Keep the operator's hands off a sealing shoe that runs at up to 200 °C. The guard stands still while the shoe moves.

Zero is the top front edge of the tape rail, level with the shoe's middle. The rail's front face is free for fixing down to 17 below, from 10 left of the shoe's middle to 17 right: a motor's cover stands before it on the left, and a sensor's set screw sits in it on the right. The shoe is 58 long and 26 deep, starting 7 behind that face. With the heater block above it, it reaches from 4.8 to 58.8 up at rest, and it drops 6 to work. At its right end the block reaches 50 behind the face; the cut-out and probe in it end 35 to the right, never lower than 30 up. The tape passes beneath, its ledge 1.2 below zero. The cover tape's rollers and guide end 34 to the left and begin 39 to the right. The heater's leads leave on the right, never lower than 32 up, and hang from a bracket that moves with the shoe and crosses the right end 73 up at rest. Front and both ends matter; behind is a fixed plate, 66 from the rail's face. 60 a year.

One blank of 2 mm 304, laser-cut and bent three times, wraps the front and both ends. Stainless takes the heat without paint that could discolour.

Outside it is 66 wide, which leaves 2 mm to the shoe at each end and 1 mm to the cover tape's guide on the left. The wings run back 66 mm, to 2 mm from the plate behind: ending level with the shoe's rear face, at 35 mm, they would leave 33 mm for fingers to reach round. The left wing's top edge is turned in 11 mm, to 2 mm from the arm that carries the block: a plain edge would leave a slot 11 mm wide, through which a fingertip could reach the block 14 mm below. The guard starts 1 mm above the rail, so the tape passes under the wings, and rises to 73, well above the hot block. A tab 23 wide hangs down over the rail's face and takes two M3 screws.

The right wing stops 29 mm up so that the moving leads pass over it. That is the weak spot: the heater block's end can be touched above it, and at rest so can the top 4 mm of the shoe. Alone, then, the guard fails at the right end, which stands open from 29 to 73 up. The designer of the leads' bracket is asked for a bent screen on it to close the rest of that end: 36 mm right of the middle, from 24 up at rest to the bracket, as deep as the wings, its front edge turned 15 mm to the left before the guard, with a close hole for each lead. Its top edge must be turned 15 mm to the left too, under the bracket, from just behind the guard's front to the wings' rear edge: the bracket covers only 10 to 44 behind the rail's face, and a finger could reach down behind it to the block. The screen is screwed to the bracket once the guard is on, and the heater stays off until then. How warm the guard itself gets, 2 mm from the shoe's ends, must be measured.

CAD program (OpenSCAD, mm):

```openscad
// Heat guard. It stands still on the front rail, before the front and both ends of the shoe; the leads pass over its low right wing, above which that end is open until a screen on their bracket closes it.
// The brief's zero lies at [SEAL_X, RAIL_FRONT, RAIL_TOP]; x runs to the right, y to the back, z up.

$fn = 96;
eps = 0.01;

CLEARANCE = 3.4;  // M3, ISO 273 medium

function span(width, middle = 0) = [middle - width / 2, middle + width / 2];

RAIL_TOP = 1.2;
RAIL_FRONT = -20;
SEAL_X = 177;
HEATER_Z = [34, 60];
SEAL_ARM_Z = [66, 74];
SEAL_ARM_X = span(40, SEAL_X);
WALL_Y = 46;  // the plate behind
HEAT_GUARD_X = span(66, SEAL_X);
HEAT_GUARD_Z = [RAIL_TOP + 1, SEAL_ARM_Z[1]];
HEAT_GUARD_T = 2;
HEAT_GUARD_GAP = 2;  // to the plate behind and to the seal arm
HEAT_GUARD_SCREWS_X = [174, 187];
HEAT_GUARD_SCREWS_Z = -7;
HEAT_GUARD_SCREW_LENGTH = 6;

left = HEAT_GUARD_X[0];
right = HEAT_GUARD_X[1];
low = HEAT_GUARD_Z[0];
top = HEAT_GUARD_Z[1];
face = RAIL_FRONT - HEAT_GUARD_T;
back = WALL_Y - HEAT_GUARD_GAP;
edge = SEAL_ARM_X[0] - HEAT_GUARD_GAP;  // where the left wing's turned top edge ends
first = HEAT_GUARD_SCREWS_X[0];
last = HEAT_GUARD_SCREWS_X[1];
z = HEAT_GUARD_SCREWS_Z;
bend = 2 * HEAT_GUARD_T;  // outside radius; the inside radius is one thickness

// A block between three pairs of faces.
module block(xs, ys, zs) {
    translate([xs[0], ys[0], zs[0]])
        cube([xs[1] - xs[0], ys[1] - ys[0], zs[1] - zs[0]]);
}

// The area within the bent sheet's outside (r = bend) or inside face, up to y = end.
module within(r, end) {
    hull() {
        for (x = [left + bend, right - bend])
            translate([x, face + bend]) circle(r);
        translate([left + bend - r, end - 1])
            square([right - left - 2 * (bend - r), 1]);
    }
}

// Bent sheet: the front and both wings.
module folded() {
    translate([0, 0, low])
        linear_extrude(top - low)
            difference() {
                within(bend, back);
                within(bend - HEAT_GUARD_T, back + 1);
            }
}

// The area under the turned top edge's outside (r = bend) or inside face, seen from the front.
module under(r) {
    hull() {
        for (x = [left + bend, right])
            translate([x, top - bend]) circle(r);
        translate([left + bend - r, low])
            square([right - left, 1]);
    }
}

// The left wing with its top edge turned in; it starts 1 mm behind the corner's bend.
module lip() {
    translate([0, back, 0])
        rotate([90, 0, 0])
            linear_extrude(back - face - bend - 1)
                intersection() {
                    translate([left, low]) square([edge - left, top - low]);
                    difference() {
                        under(bend);
                        under(bend - HEAT_GUARD_T);
                    }
                }
}

// Clearance holes for screws.
module clear() {
    for (x = HEAT_GUARD_SCREWS_X)
        translate([x, face - eps, z])
            rotate([-90, 0, 0])
                cylinder(d = CLEARANCE, h = HEAT_GUARD_SCREW_LENGTH + eps);
}

difference() {
    union() {
        difference() {
            folded();
            // room for the left wing's turned edge and its relief
            block([left - 1, left + bend], [face + bend, back + 1], [top - bend, top + 1]);
        }
        lip();
        block([first - 5, last + 5], [face, RAIL_FRONT], [z - 5, low + 1]);
    }
    // the leads' way over the right wing
    block([right - 2 * HEAT_GUARD_T - 1, right + 1], [face - 1, back + 1], [HEATER_Z[0] - 4, top + 1]);
    clear();
}
```
